Two of these carry a benchtop welding positioner, one under each side frame, and hold it to the bench. Measured from the plumb line through the tilt axis, the side frame's folded sheet stands on the foot from 48 mm in front to 112 mm behind, 20 mm wide, and its lower edge is 40 mm above the 4 mm pads under the foot's ends; M8 bench bolts pass through the pads 173 mm in front and 137 mm behind, and a socket must reach them from above. At worst 400 N rests on the front pad, centred 161 mm in front, among spatter and grinding dust, and 1,200 feet are needed a year.

The frame needs a flat top to weld to, and the bolts need open space above them. Square tube in S235, 40 × 40 × 3 mm, gives both once its ends are mitred.

The foot is 344 mm long at the bottom, with a 10 mm hole 17 mm from each end. A 40 degree mitre ends the top wall 33.6 mm short of the bottom one. The bolt therefore stands in the open, with 14 mm from its centre to the top wall and 34 mm between the side walls, enough for a socket.

Strength isn't the limit. 400 N at 113 mm in front of the frame gives 45 N m, and on a section modulus of 4,800 mm³ that is 9 MPa. The 3 mm wall suits welding to sheet of similar thickness.

Each foot takes two saw cuts and two drilled holes in a jig. The holes go through the lower wall only.

The model, in CadQuery:

```python
"""Foot. Square tube along y, mitred at both ends.

The origin is the middle of the tube, 18 mm in front of the tilt axis and 20 mm above the pads; -y is the front, and z is up.
"""

from math import radians, tan
import cadquery as cq

FOOT, FOOT_WALL, FOOT_R, FOOT_MITRE = 40, 3, 4.5, 40
FOOT_L = 344
FOOT_SLOPE = FOOT * tan(radians(FOOT_MITRE))
BENCH_HOLE, BENCH_INSET = 10, 17


def bar(size, r):
    return cq.Workplane("XY").box(size, FOOT_L, size).edges("|Y").fillet(r)


foot = bar(FOOT, FOOT_R).cut(bar(FOOT - 2 * FOOT_WALL, FOOT_R - FOOT_WALL))

side_view = [(-FOOT_L / 2, -FOOT / 2), (FOOT_L / 2, -FOOT / 2), (FOOT_L / 2 - FOOT_SLOPE, FOOT / 2), (FOOT_SLOPE - FOOT_L / 2, FOOT / 2)]
foot = foot.intersect(cq.Workplane("YZ").polyline(side_view).close().extrude(FOOT, both=True))

bench_holes = (
    cq.Workplane("XY")
    .workplane(offset=-FOOT / 2)
    .pushPoints([(0, s * (FOOT_L / 2 - BENCH_INSET)) for s in (-1, 1)])
    .circle(BENCH_HOLE / 2)
    .extrude(FOOT / 2)
)
foot = foot.cut(bench_holes)

result = foot
```
